When a cassette is set down, its cross bar must work a small switch under the platform. This part passes the movement on. Heights are from the platform's face, in millimetres.
- Bar: comes to rest at z 0. It must work the switch through this part, yet the cassette must not stand on it.
- Locator above: 9.3 hole; its underside at z -1.2 must keep the part from falling out upward.
- Platform: 11 bore down to z -3.2, then a 4.5 hole through to z -5.
- Switch: plunger's top at z -8 when free, 0.25 N, 1.2 of travel available.
- Must slide without grease and stand isopropanol.
- 200 a year.

With only 0.25 N to return it, the button must slide freely and weigh little. Acetal does both, and at this size it is quickly turned from rod.

There are three diameters. The 9 mm head stands 1 mm above the platform, with its edge rounded by 1 mm so that the bar cannot catch on it. A collar of 10.6 mm, 0.8 mm thick, is larger than the locator's hole and stops the button from coming out. Below it a 4.4 mm stem runs in the 4.5 mm hole and ends at z -8, just on the plunger.

The collar's underside lies at z -2, so the button can sink 1.2 mm before it meets the bore's floor. The bar pushes it down only 1 mm. The last 0.2 mm stays free, and the cassette rests on the platform rather than on the button.

CAD program (FreeCAD, mm):

```python
"""Cassette button."""

import FreeCAD as App
import Part
from FreeCAD import Vector

SPIGOT_PLAY = 0.1
KEEL_DEPTH = 1.2
BUTTON_D = 9
BUTTON_R = 1
BUTTON_PROUD = 1
BUTTON_COLLAR_D = 10.6
BUTTON_COLLAR_T = 0.8
BUTTON_GUIDE = 4.5
SWITCH_DROP = 16.5
PLUNGER_H = 8.5


def disc(d, z0, z1):
    return Part.makeCylinder(d / 2, z1 - z0, Vector(0, 0, z0))


button = disc(BUTTON_D, -KEEL_DEPTH, BUTTON_PROUD)
top_edges = [e for e in button.Edges if e.CenterOfMass.z > BUTTON_PROUD - 0.01]
button = button.makeFillet(BUTTON_R, top_edges)
collar = disc(BUTTON_COLLAR_D, -KEEL_DEPTH - BUTTON_COLLAR_T, -KEEL_DEPTH)
guide = disc(BUTTON_GUIDE - SPIGOT_PLAY, PLUNGER_H - SWITCH_DROP, -KEEL_DEPTH)

result = button.fuse(collar).fuse(guide).removeSplitter()
Part.show(result)
```
